The antennae of a small toy bee stick out ahead of its face, so they hit the floor or the furniture first. Design the pair and the way it is held.

Datum: the face on the centre line, at the top of two support ribs in the lower half of the head.

- The ribs run from 2.7 to 7.2 mm behind the face. Matching ribs in the upper half come down to 1.35 mm above them.
- A 1.6 mm peg stands 5.6 mm behind the face and 2.2 mm high.
- The antennae leave through two round-bottomed notches 2.65 mm wide. Their axes are 0.8 mm up, 4.25 mm either side of the centre near the face, and splay outward by 25°.
- A hole in the face, 2.6 mm wide and from 0.9 to 3.4 mm up, must show black.
- Reach: at most 25 mm ahead of the face.
- They must bend and recover, with no sharp ends.
- 100,000 pairs a year.

Anything stiff this thin would snap or poke, so the antennae are black TPE. Two loose feelers would be fiddly to place, so both are moulded on one bridge that drops over the peg.

The bridge's pad is 5 × 4.4 mm and 1.6 mm thick. The ribs leave 1.35 mm, so closing the head squeezes it by 0.25 mm, and it can't rattle. The peg passes through a 1.64 mm hole and takes the pull.

A key on the bridge, 2.4 mm wide, fills the hole in the face, which saves a separate black part.

Each antenna is about 2.5 mm thick in its notch. It rises to an elbow, then runs forward and down as eight beads that grow from 2.5 to 2.9 mm. The last bead is a full ball, so the tip is blunt. It ends about 15.6 mm ahead of the face. The mould's parting follows both feelers, and the gate is on the hidden bridge.

The model, in CadQuery:

```python
"""Antennae. Both antennae on one bridge, whose key shows in the face.

The face is at x = 0 and the antennae point toward -x, the left one at -y. The datum, at the top of the support ribs, is at z = 15.1.
"""

import math
import cadquery as cq

NOSE_HOLE = (2.6, 16, 18.5)  # width, from z, to z
SCAPE = [(3.4, -3, 15.9, 1.15), (0.7, -4.25, 15.9, 1.25), (-1.4, -5.1, 16.9, 1.45), (-3.2, -5.8, 18.9, 1.35), (-4.5, -6.3, 20.6, 1.45), (-5.2, -6.55, 21.6, 0.6)]  # x, y, z, radius
FEELER = ((-4.5, -6.3, 20.5), (-15.3, -12.3, 14.1))
BEADS, BEAD_R = 8, (1.25, 1.45)
PAD_X = (2.6, 7.6)
PAD_W = 4.4
PAD_T = 1.6
PAD_PEG_X, PAD_PEG_D = 5.6, 1.6


def block(x0, x1, y0, y1, z0, z1):
    return cq.Workplane("XY").box(x1 - x0, y1 - y0, z1 - z0, centered=False).translate((x0, y0, z0))


def flowing(rows, step):
    """Rows at even steps, on a smooth curve through the given ones."""
    gaps = [math.dist(a, b) for a, b in zip(rows, rows[1:])]
    rates = [[(v - u) / h for u, v in zip(a, b)] for a, b, h in zip(rows, rows[1:], gaps)]
    inner = [[(p * k + q * h) / (h + k) for p, q in zip(a, b)] for a, b, h, k in zip(rates, rates[1:], gaps, gaps[1:])]
    slopes = [[1.5 * p - 0.5 * q for p, q in zip(rates[0], inner[0])], *inner, [1.5 * p - 0.5 * q for p, q in zip(rates[-1], inner[-1])]]
    run = [sum(gaps[:i]) for i in range(len(rows))]
    count, out = max(round(sum(gaps) / step), 4), []
    for i in range(1, count):
        s = run[-1] * i / count
        k = max(j for j in range(len(gaps)) if run[j] <= s)
        t, h = (s - run[k]) / gaps[k], gaps[k]
        out.append(tuple((1 + 2 * t) * (1 - t) ** 2 * a + t * (1 - t) ** 2 * h * p + t * t * (3 - 2 * t) * b + t * t * (t - 1) * h * q for a, b, p, q in zip(rows[k], rows[k + 1], slopes[k], slopes[k + 1])))
    return [rows[0], *out, rows[-1]]


def limb(rows, step=0.7):
    """A round limb through rows of x, y, z and radius."""
    path = flowing(rows, step)
    rings, side = [], cq.Vector(0, 0, -1)
    for i, row in enumerate(path):
        way = (cq.Vector(path[min(i + 2, len(path) - 1)][:3]) - cq.Vector(path[max(i - 2, 0)][:3])).normalized()
        side = (side - way * side.dot(way)).normalized()
        rings.append(cq.Workplane(cq.Plane(row[:3], side, way)).circle(row[3]).val())
    return cq.Workplane(obj=cq.Solid.makeLoft(rings))


def feeler():
    """The beaded end of the left antenna."""
    start, end = cq.Vector(FEELER[0]), cq.Vector(FEELER[1])
    pitch = (end - start).Length / (BEADS + 0.4)
    last = (0.95, 0)
    profile = cq.Workplane("XZ").moveTo(0, 0).lineTo(*last)
    for i in range(BEADS - 1):
        r = BEAD_R[0] + (BEAD_R[1] - BEAD_R[0]) * i / (BEADS - 1)
        last = (r - 0.22, (i + 1) * pitch)
        profile = profile.threePointArc((r, (i + 0.5) * pitch), last)
    r = BEAD_R[1]
    middle = last[1] + math.sqrt(r**2 - last[0] ** 2)
    beads = profile.threePointArc((r, middle), (0, middle + r)).close().revolve(360, (0, 0), (0, 1))
    return cq.Workplane(obj=beads.val().moved(cq.Plane(start, normal=end - start).location))


x, y, z, _ = SCAPE[0]
width, z0, z1 = NOSE_HOLE
antenna = limb(SCAPE, step=0.6).union(feeler())
peg_hole = cq.Workplane("XY", origin=(PAD_PEG_X, 0, z - PAD_T)).circle((PAD_PEG_D + 0.04) / 2).extrude(2 * PAD_T)

result = (
    block(PAD_X[0], x + 0.8, y - 0.3, -y + 0.3, z - PAD_T / 2, z + PAD_T / 2)
    .union(block(*PAD_X, -PAD_W / 2, PAD_W / 2, z - PAD_T / 2, z + PAD_T / 2))
    .union(antenna)
    .union(antenna.mirror("XZ"))
    .union(block(0.45, x + 0.3, -width / 2 + 0.1, width / 2 - 0.1, z0 + 0.03, z1 - 0.05))
    .cut(peg_hole)
)
```
